- Purpose: hold the fibre launch of an interferometer on the beam's axis, and let it be slid along the beam for focus and then locked.
- The launch is a plain barrel, 20 mm in diameter, 42 mm long, 60 g.
- Datum: the beam's axis at the middle of the barrel.
- A vertical plate, 12.7 mm thick, stands 30 mm to one side. It has two 4.5 mm holes, 16 mm above and below the axis.
- The next optical element begins 25 mm along the beam; a wall stands 29 mm the other way.
- No load but its own weight; 21 °C, still air, no access during use.
- The barrel's direction matters more than its exact height.
- 12 a year.

Direction is what counts, so the bore should be as long as the room allows. The block is 38.1 mm along the beam, 19 mm each way, inside the 25 mm limit. With 0.03 mm of play over that length, the barrel can tip by at most 0.8 mrad before it is locked.

It is milled from 6061-T6, 52 × 48 mm across, with the mounting face 30 mm from the bore's axis. Two blind M4 threads there, 10 mm deep, take screws through the plate's holes. Those holes have 0.5 mm of clearance and lie 32 mm apart, so the block itself can turn on the plate and tip the beam up or down by as much as 16 mrad, twenty times the barrel's play. At assembly the block is therefore turned until the beam runs true, and only then are the two screws tightened.

An M4 set screw enters from the opposite side, square to the mounting face, and presses the barrel against the bore's wall on the plate's side. The barrel then lies along a line instead of floating in its clearance. Loosening that one screw frees it for focusing. The bore has a lead-in at one end.

The part in CadQuery (millimetres):

```python
"""Laser mount."""

import cadquery as cq

SEAT = 0.03  # play of a bored pilot or bearing seat
LEAD = 0.5  # lead-in chamfers
DRILL_POINT = 0.3  # height of a 118 degree point, in diameters

SOURCE_GAP = 30
MOUNT_PITCH = 16
LASER_D = 20
thick = 38.1

# M4 thread
size, pitch, depth = 4, 0.7, 10
core = 3.3


def tapped(z):
    """Blind threads, drilled three pitches deeper."""
    floor = depth + 3 * pitch
    return (
        cq.Workplane("XY", origin=(0, SOURCE_GAP, z))
        .polyline([
            (0, 0), (0, -floor - DRILL_POINT * core), (core / 2, -floor),
            (core / 2, -depth), (size / 2, -depth), (size / 2, 0),
        ])
        .close()
        .revolve(360, (0, 0), (0, 1))
    )


# A block round the beam, which runs along x; a set screw holds what lies in its bore.
mount = (
    cq.Workplane("XY", origin=(0, -22, 0))
    .box(thick, 22 + SOURCE_GAP, 48, centered=(True, False, True))
    .faces(">X").workplane(origin=(0, 0, 0))
    .hole(LASER_D + SEAT)
    .faces(">X").edges("%CIRCLE").chamfer(LEAD)
    .edges("|X and <Y").fillet(4)
)
mount = mount.cut(cq.Workplane("XZ").circle(4 / 2).extrude(22))

for z in (-MOUNT_PITCH, MOUNT_PITCH):
    mount = mount.cut(tapped(z))

result = mount
```
